- Side plate of a two-finger gripper. It carries one end of both crank pins and keeps grease in the drive.
- Datum: the gripper's axis at its mounting face; z toward the fingertips, x across the fingers, y toward this plate.
- Gripper frame: flat side at y 11.2, with M3 threads at x ±13, z 48.
- Base: top face at z 29.3. M3 screws enter from above at x ±11, y 19.05.
- Crank pins: 4 mm, at x ±30.6, z 54.9, fixed in this plate. Each crank has an 18 mm drum that must stay covered.
- Finger pins: 4 mm, at x ±12.7, z 61.4, fixed in the frame; they pass through this plate.
- Each finger link straddles the plate from y 15.1 outward and swings 44 degrees outward from upright. Its bridge is 23 mm from its pin, and it is 11 mm wide.
- Load: up to 600 N at each crank pin.
- Two per gripper, 300 a year.

Only 3.9 mm lies between frame and finger links, so the plate is 3.8 mm thick and its two M3 screws are countersunk. In aluminium 6061-T6 that suffices: 600 N on a 4 mm pin gives 600 / (4 × 3.8) = 39 MPa.

The plate is up to 88 mm wide and covers the crank drums with more than 4 mm to spare. Its top slopes down to both sides from z 76. With a flat top at that height it would reach 26 mm along an open finger link and strike the bridge at 23 mm; sloped, it reaches 18 mm.

A foot, 7 mm high, stands out to y 22.5 at the bottom and takes the two screws from above. It is why the part is milled from a block, from both sides, and not cut from sheet.

The pin holes are reamed: 3.98 mm where the crank pins are pressed in, 4.03 mm where the finger pins pass.

The model, in CadQuery:

```python
"""Gripper cheek."""

import math
import cadquery as cq

GRIP_BASE_Z = (25.3, 29.3)
CRANK_AT = (30.6, 54.9)
PHALANX_AT = (12.7, 61.4)
FRAME_Y, CHEEK_T, BODY_X, TOWER_X, PALM_Z, PALM_T = 11.2, 3.8, 42, 17, 73.5, 2.5
GRIP_MOTOR_PCD = 44
CLEAR = {2: 2.2, 2.5: 2.7, 3: 3.4, 4: 4.5, 5: 5.5, 6: 6.6, 8: 9}


def polar(r, angle):
    return r * math.cos(math.radians(angle)), r * math.sin(math.radians(angle))


def mirrored(half):
    """A line that runs on through its mirror image."""
    return half + [(-u, z) for u, z in half[::-1]]


CHEEK_FOOT, CHEEK_FOOT_SPOTS = (22, 22.5, 36.3), [polar(GRIP_MOTOR_PCD / 2, t) for t in (60, 120)]
CHEEK_Y = FRAME_Y + CHEEK_T
TOWER_SCREWS = [(-13, 48), (13, 48)]

# A 4 mm dowel is pressed in (3.98) or runs (4.03).
PRESS, RUN = 3.98, 4.03

low = GRIP_BASE_Z[1]
right = [(BODY_X, low), (BODY_X + 2, 45), (BODY_X + 2, 64), (TOWER_X, PALM_Z + PALM_T)]
foot = [(CHEEK_FOOT[0], low), (CHEEK_FOOT[0] - 4, CHEEK_FOOT[2])]

cheek = (
    cq.Workplane("XZ", origin=(0, CHEEK_Y, 0))
    .polyline(mirrored(right))
    .close()
    .extrude(CHEEK_T)
    .edges("|Y")
    .filter(lambda e: abs(e.Center().z - right[2][1]) < 0.01)
    .fillet(10)
    .edges("|Y and >Z")
    .fillet(6)
)
cheek_foot = (
    cq.Workplane("XZ", origin=(0, CHEEK_FOOT[1], 0))
    .polyline(mirrored(foot))
    .close()
    .extrude(CHEEK_FOOT[1] - CHEEK_Y)
    .edges("|Y and >Z")
    .fillet(6)
)

outer_face = cq.Plane(origin=(0, CHEEK_Y, 0), xDir=(-1, 0, 0), normal=(0, 1, 0))
result = (
    cheek.union(cheek_foot)
    # ISO 10642 screws to the tower
    .copyWorkplane(cq.Workplane(outer_face))
    .pushPoints(TOWER_SCREWS)
    .cskHole(CLEAR[3], 2.24 * 3, 90)
    # reamed pivot holes
    .copyWorkplane(cq.Workplane(outer_face))
    .pushPoints([(s * CRANK_AT[0], CRANK_AT[1]) for s in (-1, 1)])
    .hole(PRESS)
    .copyWorkplane(cq.Workplane(outer_face))
    .pushPoints([(s * PHALANX_AT[0], PHALANX_AT[1]) for s in (-1, 1)])
    .hole(RUN)
    # screws down through the foot
    .copyWorkplane(cq.Workplane("XY", origin=(0, 0, CHEEK_FOOT[2])))
    .pushPoints(CHEEK_FOOT_SPOTS)
    .hole(CLEAR[3])
)
```
